The driver of a stand-on tow tractor steers with this bar, holding a rubber grip on each side. It passes through a hub 60 mm wide with a 22.1 mm bore, where one M8 screw enters from behind at the bar's middle and must fix it against turning and sliding. Thumb throttles and grips are made for a 22 mm bar. A hand guard spans the bar, its inner faces 410 mm apart, and is held at each end by two M5 screws lying 12 mm apart in a level line. A driver who loses balance may load one end with 400 N. It is used indoors with bare hands. Yearly need: 200.

Throttles, grips and hub all fit a 22 mm bar, so I use drawn 6061-T6 bar at that size and leave the outside unmachined. It is sawn to 410 mm, the space between the guard's faces, then drilled and tapped.

Outside the hub the worst section is at the hub's face, 175 mm from the end. There 400 N makes 70 N m, and the solid bar bends at 70,000 / 1,045 = 67 MPa, about a quarter of what the alloy yields at. A tube would be lighter, but would leave no metal in its ends for the guard's screws.

Each end has two M5 threads, 14 mm deep and 6 mm either side of the axis; two screws keep the guard from tilting. An M8 thread runs across the middle for the hub's screw. It makes the middle the bar's weakest place: against a push forward or back the section left there has 474 mm³. The bore is 0.1 mm wider than the bar, so I count on no relief from it. Then 400 N on one end, 205 mm away, makes 82 N m and 82,000 / 474 = 173 MPa, still under three quarters of what the alloy yields at.

CAD program (CadQuery, mm):

```python
"""Cross bar, drawn upright: z runs along it from its middle, and +x points to the tractor's rear."""

import cadquery as cq

PITCH = {3: 0.5, 4: 0.7, 5: 0.8, 6: 1, 8: 1.25, 10: 1.5, 12: 1.75, 16: 2, 20: 2.5}
BAR_D = 22
BAR_HALF = 205
HAND_GUARD_SCREWS = [(-6, 0), (6, 0)]


def tap(body, face, size, depth, spots):
    """Blind threads; the core hole goes two and a half pitches further."""
    return (
        body.faces(face)
        .workplane(origin=(0, 0, 0))
        .pushPoints(spots)
        .hole(size, depth)
        .pushPoints(spots)
        .hole(round(size - PITCH[size], 1), depth + 2.5 * PITCH[size])
    )


bar = cq.Workplane("XY").cylinder(2 * BAR_HALF, BAR_D / 2)
for end in ("<Z", ">Z"):
    bar = tap(bar, end, 5, 14, HAND_GUARD_SCREWS)
bar = bar.cut(cq.Workplane("YZ").circle(8 / 2).extrude(BAR_D, both=True))

result = bar
```
